Two slides of a bottle holder are each moved by one of these, so 400 are made a year. From the inner face of a 9 mm bearing plate, the mouth of an M10 x 1.5 nut thread, 64 mm deep, travels between 4 and 48 mm away, and contact at 4 mm is the slide's end stop. The plate holds an 8 mm bush; outside it, 0.1 mm clear, sits a knob with an 8 mm bore 20 mm deep and an M5 set screw 11 mm from its inner end. An operator may apply 1 N m, which gives about 500 N of thrust, and a fixed surface lies 8 mm below the axis.

At the far end of travel the nut starts 48 mm from the plate. The thread reaches to 65 mm, so about 16 mm stay engaged behind the tip's chamfer, 1.6 times the diameter. At the near end, the 4 mm thick collar meets the nut's face and is the stop.

The collar takes the thrust against the plate when the slide is pushed away. When the slide is drawn in, the knob takes it on the plate's outer face, through its set screw. The collar is 14 mm across, which leaves 1 mm over the surface below. At the 7.8 mm thread relief, 500 N is only about 10 MPa, so free-cutting steel will do. The piece is turned in one bar with its thread cut true to the journal.

The journal is 7.98 mm and 27 mm long, enough for plate and knob. Its flat is 1 mm deep and only 6 mm long, centred 20.1 mm from the collar. With closed ends, it lets the set screw carry the torque and also stops the knob from pulling off.

The model, in build123d:

```python
"""Lead screw."""

import math
from build123d import *

PITCH = {5: 0.8, 6: 1, 8: 1.25, 10: 1.5}
RUN = 0.04  # play of running fits; half of it is taken off the journal's diameter
PLATE_T = 9
LEAD_D, LEAD_L, LEAD_COLLAR_D, LEAD_COLLAR_T = 10, 65, 14, 4  # the collar runs 1 over the fixed surface below it
JOURNAL_D, JOURNAL_L, JOURNAL_FLAT, JOURNAL_FLAT_L = 8, 27, 1, 6  # the flat's ends keep the knob on
KNOB_SCREW_AT = 11
KNOB_PLAY = 0.1
JOURNAL_FLAT_AT = PLATE_T + KNOB_PLAY + KNOB_SCREW_AT


def outline(points, plane=Plane.XZ):
    """A sketch through corners (u, v), or (u, v, radius) where one is rounded."""
    with BuildSketch(plane) as sketch:
        with BuildLine():
            Polyline(*[p[:2] for p in points], close=True)
        make_face()
        for u, v, radius in [p for p in points if len(p) > 2]:
            fillet(sketch.vertices().sort_by_distance((u, v, 0))[0], radius)
    return sketch.sketch


def turned(*runs):
    """A section to revolve about z, from runs of (diameter, z)."""
    return outline([(d / 2, *rest) for run in runs for d, *rest in run])


def thread_profile(d, shoulder, tip):
    """A male thread from its tip to the shoulder, with a chamfer and a relief."""
    way, pitch = math.copysign(1, tip - shoulder), PITCH[d]
    root, bevel = round(d - 1.5 * pitch, 1), round(1.5 * pitch, 1) / 2
    return [(root, tip), (d, tip - way * bevel), (d, shoulder + way * (1.5 * pitch + bevel)), (root, shoulder + way * 1.5 * pitch), (root, shoulder)]


LEAD_THREAD = [*thread_profile(LEAD_D, LEAD_COLLAR_T, LEAD_L), (LEAD_COLLAR_D - 1, LEAD_COLLAR_T), (LEAD_COLLAR_D, LEAD_COLLAR_T - 0.5)]
LEAD_JOURNAL = [(JOURNAL_D - 1, -JOURNAL_L), (JOURNAL_D - RUN / 2, 0.5 - JOURNAL_L), (JOURNAL_D - RUN / 2, 0), (LEAD_COLLAR_D - 1, 0), (LEAD_COLLAR_D, 0.5)]

with BuildPart() as screw:
    revolve(turned([(0, LEAD_L)], LEAD_THREAD, LEAD_JOURNAL[::-1], [(0, -JOURNAL_L)]), Axis.Z)
    with Locations((JOURNAL_D / 2 - JOURNAL_FLAT, 0, -JOURNAL_FLAT_AT)):
        Box(JOURNAL_D, JOURNAL_D, JOURNAL_FLAT_L, align=(Align.MIN, Align.CENTER, Align.CENTER), mode=Mode.SUBTRACT)

result = screw.part
```
